A robotic mower of up to 10.5 kg is carried by one hand at its rear. This part is what the hand holds.

Datum: ground and centre line; x forward, y left, z up, in mm.
- It hangs from the flat underside of the chassis at z 118, which reaches back to x -122.5 between y 45 and 93 on each side. Four 3.3 mm pilot holes for 4.2 mm thread-forming screws open downward there, at (-114, ±67) and (-97.5, ±67).
- A wall of the chassis stands ahead of it at x -88. Between y -45 and 45 the chassis ends at x -105, so a hand that reaches in from behind has room there up to z 157.
- Room: x from -150 to the wall, y within ±86 (a switch sits beyond), z above 60.
- Load: the full weight with a jerk of two, 206 N, anywhere along the grip.
- A gloved hand must fit. Rain and wet grass; water must not stand in it.
- 20,000 a year.

206 N on a plastic grip calls for a deep section rather than a thick one. The bar is a channel, open at the top, about 14 mm wide and 20 mm high with 2.8 mm walls, moulded in PP-GF30. Over the 104 mm opening the moment is 206 x 104 / 4 = 5,360 N mm. With the drain's 4 mm out of the floor at mid-span, the channel's open edge then sees about 14 MPa. Held by its rear, though, the mower swings nose down and pulls across the bar's width. That gives about 12 MPa in bending. An open channel also twists under such a pull: at the front rim it acts 27 mm above the channel's shear centre, so each half of the bar carries 206 / 2 x 27 = 2,780 N mm and sees about 22 MPa of shear. Together they make some 29 MPa; PP-GF30 breaks at about 70 MPa, 2.4 times as much.

The bar's top lies at z 98, 20 mm below the chassis, so gloved fingers pass over it and down in front. About 40 mm remain between bar and wall.

Two hollow ends carry the bar up to the chassis. In each, two posts take the screws from below, with the heads sunk deep inside. The outer edges along the bottom are rounded by 3.6 mm for the hand. The rims of the bar's open top are rounded by 1 mm on both edges, since the fingers lie over them and bear on the front one when the mower hangs nose down; a square edge would press up to 206 N into them along a line. The rounds leave 0.8 mm of flat on each 2.8 mm wall. They take only 0.9 mm² off the channel's section, and the stresses above hold to within some 3%. Since the channel would collect rain, it has 4 mm drains in the bar and in both ends. The open top also lets the core draw straight out.

The model, in FreeCAD:

```python
"""Handle. The bar hangs below the chassis, so that a gloved hand passes over it and down between it and the wall ahead."""

import math

import FreeCAD as App
import Part
from FreeCAD import Vector

SKIN = 2.8  # wall of the outer mouldings
DRAFT = 0.7  # of the screw posts, degrees
COVE, EDGE = 1.4, 3.6  # radii inside and outside a corner between two moulded walls
CLEAR = 4.6
WELL_BACK = -86
DECK_Z = 118
HANDLE_SCREWS, HANDLE_HALF, HANDLE_OPENING = [(-114, 67), (-97.5, 67)], 84, 104
GRIP_X, GRIP_Z = (-142, -128), (78, 98)
RIM = 1  # radius of the edges round the bar's open top


def sides(places):
    """Each place on the left, then its twin on the right."""
    return [(x, side * y) for x, y in places for side in (1, -1)]


def lean(height, draft=DRAFT):
    return abs(height) * math.tan(math.radians(draft))


def outline(corners, z, grow=0.0):
    """A wire round (rear, front, half width, rear radius, front radius), moved outward by grow."""
    rear, front, half, r, f = corners
    centres = [(front - f, half - f, f), (rear + r, half - r, r), (rear + r, r - half, r), (front - f, f - half, f)]
    arcs = [
        Part.makeCircle(radius + grow, Vector(x, y, z), Vector(0, 0, 1), 90 * k, 90 * k + 90)
        for k, (x, y, radius) in enumerate(centres)
    ]
    edges = []
    for arc, following in zip(arcs, arcs[1:] + arcs[:1]):
        edges.append(arc)
        edges.append(Part.makeLine(arc.valueAt(arc.LastParameter), following.valueAt(following.FirstParameter)))
    return Part.Wire(edges)


def slab(corners, z0, z1, grow, draft):
    """An outline drawn from z0 to z1; it narrows by the draft on the way."""
    return Part.makeLoft([outline(corners, z0, grow), outline(corners, z1, grow - lean(z1 - z0, draft))], True, True)


def post(d, z0, z1, draft, cove):
    """A peg that stands on a flat wall at z0, with a cove round its root."""
    root, sunk = d / 2 + lean(z1 - z0, draft), z0 - 0.5
    tilt = math.radians(draft)
    middle = math.radians(45 + draft / 2)
    centre = Vector(root + cove * math.tan(math.radians(45 - draft / 2)), 0, z0 + cove)
    start = Vector(centre.x, 0, z0)
    end = centre - Vector(math.cos(tilt), 0, math.sin(tilt)) * cove
    arc = Part.Arc(start, centre - Vector(math.cos(middle), 0, math.sin(middle)) * cove, end).toShape()
    rest = Part.makePolygon([
        end,
        Vector(d / 2, 0, z1),
        Vector(0, 0, z1),
        Vector(0, 0, sunk),
        Vector(root + cove + 0.1, 0, sunk),
        Vector(root + cove + 0.1, 0, z0),
        start,
    ])
    profile = Part.Face(Part.Wire([arc] + rest.Edges))
    return profile.revolve(Vector(0, 0, 0), Vector(0, 0, 1), 360)


HANDLE_FRONT = WELL_BACK - 3
HANDLE_TOP = [(GRIP_X[0] - 40, GRIP_Z[1]), (GRIP_X[1] + 0.5, GRIP_Z[1]), (GRIP_X[1] + 5.5, DECK_Z)]  # from the side

plan, low = (GRIP_X[0] - 0.5, HANDLE_FRONT, HANDLE_HALF, 16, 6), GRIP_Z[0]
fingers = (GRIP_X[1], GRIP_X[1] + 60, HANDLE_OPENING / 2, 8, 8)


def horseshoe(bottom, grow, corner, edge):
    """The plan less the finger opening, from the deck down to bottom, with its front corners and bottom edges rounded."""
    shape = slab(plan, DECK_Z, bottom, grow, 1).cut(slab(fingers, DECK_Z, bottom, -grow, -1))
    tips = [
        e for e in shape.Edges
        if e.CenterOfMass.x > HANDLE_FRONT - 5 and abs(e.CenterOfMass.y) < HANDLE_OPENING / 2 + 5
    ]
    shape = shape.makeFillet(corner, tips)
    return shape.makeFillet(edge, [e for e in shape.Edges if abs(e.CenterOfMass.z - bottom) < 0.01])


handle = horseshoe(low, 0, SKIN + 2.2, EDGE)
room = horseshoe(low + SKIN, -SKIN, 2.2, COVE)
handle = handle.cut(room)

screws = [Vector(x, y, 0) for x, y in sides(HANDLE_SCREWS)]
peg = post(12.6, low + SKIN, DECK_Z, DRAFT, 1)
handle = handle.multiFuse([peg.translated(p) for p in screws]).removeSplitter()
seat = DECK_Z - 3
for p in screws:
    handle = handle.cut(Part.makeCone(8.6 / 2 + lean(seat - low), 8.6 / 2, seat - low, p + Vector(0, 0, low)))
    handle = handle.cut(Part.makeCylinder(CLEAR / 2, DECK_Z - seat, p + Vector(0, 0, seat)))

above = HANDLE_TOP + [(HANDLE_TOP[2][0], DECK_Z + 5), (HANDLE_TOP[0][0], DECK_Z + 5), HANDLE_TOP[0]]
above = Part.Face(Part.makePolygon([Vector(x, -100, z) for x, z in above])).extrude(Vector(0, 200, 0))
handle = handle.cut(above).removeSplitter()

rims = [
    e for e in handle.Edges
    if all(abs(z - GRIP_Z[1]) < 0.01 for z in [e.CenterOfMass.z] + [v.Z for v in e.Vertexes])
    and e.CenterOfMass.x < HANDLE_TOP[1][0] - 0.1
]
handle = handle.makeFillet(RIM, rims)  # the fingers bear on these rims

for x, y in [(sum(GRIP_X) / 2, 0)] + sides([(-130, 68)]):  # drains
    handle = handle.cut(Part.makeCylinder(4 / 2, SKIN, Vector(x, y, low)))

result = handle
Part.show(result)
```
